Each end of a robot gripper's air cylinder needs a lid for its 56 mm bore, which makes 2,000 lids a year. From the cylinder's flat end face, the piston must be stopped with its end 9 mm inside, and the face reaches only 40 mm from the bore's centre on its nearest side. It holds 6 bar, which must not leak away when the supply fails, takes the piston's blow at the end of each opening stroke, and must come out again for service although there is nothing to grip behind it.

At 6 bar the bore pushes with 2,463 mm² × 0.6 = 1,478 N. Two M5 screws, 70 mm apart, take 739 N each, which is light work for them.

The lid is round, so it is turned from aluminium bar and drilled. Hard anodising protects the face that the piston strikes.

A spigot of 55.94 mm reaches 9 mm into the bore, and its end is the piston's stop. It carries an O-ring of 2.5 mm cord in a groove 3.4 mm wide and 2 mm deep. The flange is 80 mm across, just to the edge of the cylinder's face, and 6 mm thick. The O-ring makes the lid hard to pull, so a blind M5 thread in the middle takes a screw as a puller. It ends inside the metal and opens no leak.

The model, in CadQuery:

```python
"""End cap."""

import math
import cadquery as cq

PILOT_PLAY = 0.06  # off the diameter of every spigot
PISTON_BORE = 56

PITCH = 0.8  # M5
CLEARANCE = 5.5  # M5

spigot = (PISTON_BORE - PILOT_PLAY) / 2
groove = (PISTON_BORE - 4) / 2

end_cap = (
    cq.Workplane("XZ")
    .polyline([
        (0, -9),
        (spigot - 1, -9),
        (spigot, -8),
        (spigot, -6.4),
        (groove, -6.4),
        (groove, -3),
        (spigot, -3),
        (spigot, 0),
        (40, 0),
        (40, 5),
        (39, 6),
        (0, 6),
    ])
    .close()
    .revolve(360, (0, 0), (0, 1))
)

screw_holes = (
    cq.Workplane("XY", origin=(0, 0, 6.5))
    .pushPoints([(0, -35), (0, 35)])
    .circle(CLEARANCE / 2)
    .extrude(-7.5)
)

# the middle one is for a puller
r = 5 / 2
core = r - PITCH / 2
thread = 8
depth = 10
tip = core / math.tan(math.radians(140 / 2))
puller_hole = (
    cq.Workplane("XZ", origin=(0, 0, 6))
    .polyline([
        (0, -depth - tip),
        (core, -depth),
        (core, -thread),
        (r, -thread),
        (r, 0.5),
        (0, 0.5),
    ])
    .close()
    .revolve(360, (0, 0), (0, 1))
)

result = end_cap.cut(screw_holes).cut(puller_hole)
```
